Design the plate that hangs a hydraulic rotator under the roof of an excavator grab's head. It must locate the rotator by itself, because the bent roof above is not accurate.

All positions are from the rotation axis; y runs toward the head's walls.
- Rotator top: a 112 mm round pilot passing right through; a 12 mm dowel at x = 70; eight M12 screws on a 140 mm circle, at 30° and 60° in each quarter, put in from above.
- Roof: twelve M12 bolts, at x = ±43 and ±129 with y = ±125, and at x = ±108 with y = ±27. A 164 mm round hole on the axis clears the rotator's pilot and screw heads.
- Walls: inner faces 298 mm apart, with 10 mm inside radii where they meet the roof. End covers begin at x = ±145.

A 12 kN side push acts 851 mm below the plate's lower face. Outdoor use, 200 a year.

The push gives 12 × 0.851 = 10.2 kN m. On the pulled side the rotator's screws drag the plate away from the roof, and it bends alone between them and the bolt row 64 mm further out. The row carries 10.2 / 0.25 = 41 kN. Over a net width of 259 mm and a thickness of 12 mm that makes about 420 MPa, too much for S355, so the plate is 450 HB steel.

It is a flat laser-cut blank, 286 × 278 mm. The width stops where the roof's bends begin, so the plate lies flat.

Location comes from two holes only: the pilot's is 112.3 mm and the dowel's 12.3 mm. All twenty screw and bolt holes are 13.5 mm, so none of them fights the pilot.

The part in build123d (millimetres):

```python
"""Head plate. Bolted under the roof, it alone locates the rotator, by pilot and dowel, and takes its bending to the roof's twelve bolts. z = 0 lies at mid-thickness, 6 mm above the lower face"""

import math
from build123d import *

A, B = -1, 1
SIDES = (A, B)
WELD_GAP = 0.1
CLEAR = {6: 6.6, 8: 9, 10: 11, 12: 13.5, 16: 17.5}  # ISO 273
PILOT_D = 112
CROWN_PCD = 140
CROWN_ANGLES = (30, 60)
CROWN_DOWEL = (12, 24)
HEAD_L = 286
HEAD_W = 314
HEAD_T = 8
HEAD_BEND = 10
HEAD_PLATE_T = 12
BASE_PITCH = 86
BASE_ROW = 125
BASE_BOLTS = [((k - 1.5) * BASE_PITCH, side * BASE_ROW) for k in range(4) for side in SIDES] + [(x, side * 27) for x in (-108, 108) for side in SIDES]


def polar(centre, radius, angle):
    return centre[0] + radius * math.cos(math.radians(angle)), centre[1] + radius * math.sin(math.radians(angle))


CROWN_HOLES = [polar((0, 0), CROWN_PCD / 2, quarter + angle) for quarter in range(0, 360, 90) for angle in CROWN_ANGLES]


def slab(width, height, radius):
    with BuildSketch() as face:
        RectangleRounded(width, height, radius)
    return face.sketch


outline = slab(HEAD_L, HEAD_W - 2 * (HEAD_T + HEAD_BEND), 5)
thickness = HEAD_PLATE_T
holes = [(PILOT_D + 3 * WELD_GAP, [(0, 0)]), (CROWN_DOWEL[0] + 3 * WELD_GAP, [(CROWN_PCD / 2, 0)]), (CLEAR[12], CROWN_HOLES + BASE_BOLTS)]

with BuildPart() as part:
    extrude(outline, amount=thickness / 2, both=True)
    for diameter, places in holes:
        with Locations(*places):
            Hole(diameter / 2)

result = part.part
```
